- Bearing on the foot of a stool's post, which slides up and down in a steel tube and must not rattle.
- Datum: the shoulder on the post's foot, z up. Below it a cone runs from 18.3 mm across at 0, narrowing 8 degrees per side, down to −18.
- An M6 screw in the cone's end, with a 17 mm washer, holds the part on.
- Tube bore: 25.6 mm, varying with the stock.
- Play wanted: 0.12 mm on the diameter, to be set at assembly and again after wear.
- At the top of its travel the part stops against a ring 22.8 to 24.7 mm across.
- Side load: up to 1,500 N.
- Up to 40 °C and damp; it must never bind.
- 20,000 a year.

Since the tube varies and the bearing wears, the plug has to grow. I make it a slit sleeve with the cone's own 8 degree taper, which the screw draws upward. It starts 2 mm below the shoulder, and those 2 mm give 2 × 2 × tan 8° = 0.56 mm on the diameter.

Acetal slides well on steel and hardly takes up water. It grows about 0.05 mm by 40 °C and as much again in damp, so the 0.12 mm stays open. Nylon would swell more than that and bind.

The plug is 25.48 mm across and 18 mm long. Three grooves even out the wall and hold grease; the four lands between them add up to 10.8 mm. At 1,500 N they bear with 1,500 / (25.5 × 10.8) = 5.4 MPa. Its top face is wide enough to meet the stop ring.

It is moulded lying on its side, with a side core for the cone. The lands then need no draft along the axis and stay parallel to the tube.

The model, in CadQuery:

```python
"""Guide plug. A slit acetal sleeve that its screw draws up the spindle's cone; set at assembly and after wear, with play left for warmth and damp"""

from math import radians, tan
import cadquery as cq

DRAFT = 1.2
TUBE_D = 28.6
TUBE_WALL = 1.5
NECK_D = 18.3
SPIGOT_L = 18
SPIGOT_TAPER = 8
PLUG_PLAY = 0.12
PLUG_TAKE_UP, PLUG_LANDS, PLUG_GROOVE, PLUG_WALL, PLUG_SLIT = 2, 4, 2, 2.2, 2.5
TUBE_BORE = TUBE_D - 2 * TUBE_WALL


def lean(depth, draft=DRAFT):
    return abs(depth) * tan(radians(draft))


def spigot_r(depth):
    """The cone's radius, so far below the spindle's shoulder."""
    return NECK_D / 2 - lean(depth, SPIGOT_TAPER)


r, top, low = (TUBE_BORE - PLUG_PLAY) / 2, -PLUG_TAKE_UP, -SPIGOT_L - PLUG_TAKE_UP
step, half = (SPIGOT_L + PLUG_GROOVE) / PLUG_LANDS, PLUG_GROOVE / 2

# sleeve with its tapered bore
plug = (
    cq.Workplane("XZ")
    .polyline([
        (spigot_r(top), top),
        (r - 0.3, top - 0.1),
        (r, top - 0.5),
        (r, low + 1),
        (r - 0.6, low + 0.15),
        (spigot_r(low), low),
    ])
    .close()
    .revolve(360, (0, 0, 0), (0, 1, 0))
)

for z in (top + half - step * k for k in range(1, PLUG_LANDS)):  # grooves keep the wall even and hold grease
    root = spigot_r(z) + PLUG_WALL
    profile = (
        cq.Sketch()
        .polygon([
            (root, z - half + 0.2),
            (r + 1, z - half),
            (r + 1, z + half),
            (root, z + half - 0.2),
            (root, z - half + 0.2),
        ])
        .vertices("<X")
        .fillet(0.5)
        .reset()
    )
    groove = cq.Workplane("XZ").placeSketch(profile).revolve(360, (0, 0, 0), (0, 1, 0))
    plug = plug.cut(groove)

# slit through one wall, PLUG_SLIT wide at the outside and narrowing toward the axis
outer, inner = PLUG_SLIT / 2 + lean(1), PLUG_SLIT / 2 - lean(r)
slit = (
    cq.Workplane("XY")
    .polyline([(-inner, 0), (inner, 0), (outer, r + 1), (-outer, r + 1)])
    .close()
    .extrude(-2 * SPIGOT_L)
)

result = plug.cut(slit)
```
